- Follows the closing cam of a vacuum breaker's mechanism and lifts the linkage that shuts the contacts.
- Turns on a drawn-cup needle bearing, 14 mm outside and 12 long, pressed into it with an N6 fit.
- Two links stand either side, 14.5 mm apart.
- The cam is hardened, 12.5 mm wide and of 36 mm radius where the load peaks. Its profile will be cut to suit the roller.
- Peak load 4.4 kN with the breaker closed; each closing runs through in about 50 ms.
- Greased, 20,000 closings. Keep the roller small, since the linkage folds around it.

Contact pressure against the cam settles this part. I choose 20 mm outside, which leaves a 3 mm wall round the needle cup. On a 36 mm cam, 4.4 kN over 12.5 mm of width gives about 1,290 MPa. Soft steel would dent, so the roller is 100Cr6, hardened through. A case would leave little core in so thin a wall.

It is 14 mm long: wider than the cam, so the cam's edges never overhang, and 0.25 mm clear of each link. The bore is 13.98 mm for the cup's press fit.

It is turned as a plain ring, hardened, then ground outside and in, so that track and bore run true to each other. Chamfers of 0.3 mm at both ends lead the cup in and keep the edges from chipping.

The part in FreeCAD (millimetres):

```python
"""Cam roller."""

import FreeCAD as App
import Part
from FreeCAD import Vector

CUP_SEAT = 0.02
FINE_EDGE = 0.3
LINK_WIDE = 14
ROLLER = 20
LINK_PIN = 10

NEEDLE_BEARING = {9: (13, 8, 0.5, 1.5, 16), 10: (14, 12, 0.5, 1.5, 18), 20: (26, 12, 1, 2, 26)}  # HK drawn cups, by bore: outside, width, wall, needle, needles


def cup_seat(d):
    return NEEDLE_BEARING[d][0] - CUP_SEAT


inside = cup_seat(LINK_PIN)
outside = ROLLER
length = LINK_WIDE

sleeve = Part.makeCylinder(outside / 2, length).cut(Part.makeCylinder(inside / 2, length))
rims = [e for e in sleeve.Edges if isinstance(e.Curve, Part.Circle)]
sleeve = sleeve.makeChamfer(FINE_EDGE, rims)

result = sleeve
Part.show(result)
```
